- One of a pair that hangs a rod end's ball under a moving platform.
- Datum: axis of the M12 ball bolt, and the ball's centre.
- Inboard: a 28 mm spacer face, 29 mm from the ball's centre, bears on this part. Outboard: a 30 mm washer under the bolt's head or nut.
- Above: the platform's level underside. Two M10 screws, 41 mm either side of the bolt axis, stand 37.5 mm out of it and take lock nuts 12 mm high. An 8 x 20 mm dowel midway between them locates the part in a 9.5 mm plate, which has an 8.3 mm hole for one block of the pair and a slot 10 x 8.3 mm, long along the bolt axis, for the other.
- The screws and dowel stand 40 mm from the ball's centre.
- The rod end's head has a radius of 35 mm and must not touch the platform. Its lock nut can rise to 32 mm below the bolt axis when tilted 22°.
- Load: up to 3.8 kN in changing directions. 600 a year.

The seat lies 39.5 mm above the bolt axis, which leaves 4.5 mm over the rod end's head at any tilt. Below the axis the block ends at 20 mm, well clear of the rising lock nut.

It is 22 mm thick, from 29 to 51 mm off the ball's centre, so the screws at 40 mm run down its middle. The two ears are 24 mm high: with a 12 mm nut that uses 36 of the 37.5 mm of screw. The boss between them tapers downward, and its 5.5 mm corner radius stays clear of the nuts.

At 3.8 kN the bolt hole would see 3,800 / (12 x 22) = 14 MPa if friction failed, so plain C45 is enough. The outline is one milled profile from flat bar, with the bolt hole made in the same clamping. The dowel is pressed 12 mm deep and leaves 8 mm standing, which places the block across the bolt axis to 0.15 mm either way, where the screws' clearance would leave 0.5 mm. Along the axis it does the same for the block with the round hole; the slot lets the other follow the parts stacked on the bolt.

The part in CadQuery (millimetres):

```python
"""Ball block. The origin is on the bolt axis in the inboard face, 29 mm from the ball's centre; y points up and z outboard."""

import cadquery as cq

CLEAR = {4: 4.5, 5: 5.5, 6: 6.6, 8: 9, 10: 11, 12: 13, 24: 25}
LEAD_IN = 0.5
DOWEL_GRIP = 0.02
REAM_STOCK = 0.2
BALL_BOLT_HOLE = 12.2
BLOCK_V, BLOCK_L, BLOCK_EAR, BLOCK_ABOVE, BLOCK_BELOW, BLOCK_BOSS, BLOCK_SCREW_U = (29, 51), 108, 24, 39.5, 20, (25, 19), 41
BLOCK_DOWEL = (8, 20)
BLOCK_DOWEL_IN = 12


def across(points):
    """The points and their mirror images across the y axis, in order round an outline."""
    return [*points, *((-x, y) for x, y in reversed(points) if x)]


BLOCK_OUTLINE = across([(BLOCK_L / 2, BLOCK_ABOVE), (BLOCK_L / 2, BLOCK_ABOVE - BLOCK_EAR), (BLOCK_BOSS[0], BLOCK_ABOVE - BLOCK_EAR), (BLOCK_BOSS[1], -BLOCK_BELOW)])

thick = BLOCK_V[1] - BLOCK_V[0]
ear_corners = cq.selectors.BoxSelector(
    (-BLOCK_BOSS[0] - 1, BLOCK_ABOVE - BLOCK_EAR - 1, 0),
    (BLOCK_BOSS[0] + 1, BLOCK_ABOVE - BLOCK_EAR + 1, thick),
)
body = (
    cq.Workplane("XY")
    .polyline(BLOCK_OUTLINE)
    .close()
    .extrude(thick)
    .faces(">Z")
    .workplane(origin=(0, 0, thick))
    .hole(BALL_BOLT_HOLE)
    .edges("%CIRCLE")
    .chamfer(LEAD_IN)
    .edges("|Z")
    .edges(ear_corners)
    .fillet(5.5)
    .edges("|Z")
    .edges("<Y")
    .fillet(7)
    .faces(">Y")
    .workplane(origin=(0, BLOCK_ABOVE, thick / 2))
    .pushPoints([(BLOCK_SCREW_U, 0), (-BLOCK_SCREW_U, 0)])
    .hole(CLEAR[10])
)

grip, pilot = (BLOCK_DOWEL[0] - DOWEL_GRIP) / 2, (BLOCK_DOWEL[0] - REAM_STOCK) / 2
dowel_hole = (
    cq.Workplane("XY", origin=(0, BLOCK_ABOVE, thick / 2))
    .polyline([
        (0, 0),
        (grip + LEAD_IN, 0),
        (grip, -LEAD_IN),
        (grip, -BLOCK_DOWEL_IN),
        (pilot, -BLOCK_DOWEL_IN),
        (pilot, -BLOCK_DOWEL_IN - 1),
        (0, -BLOCK_DOWEL_IN - 1),
    ])
    .close()
    .revolve(360, (0, 0, 0), (0, 1, 0))
)

result = body.cut(dowel_hole)
```
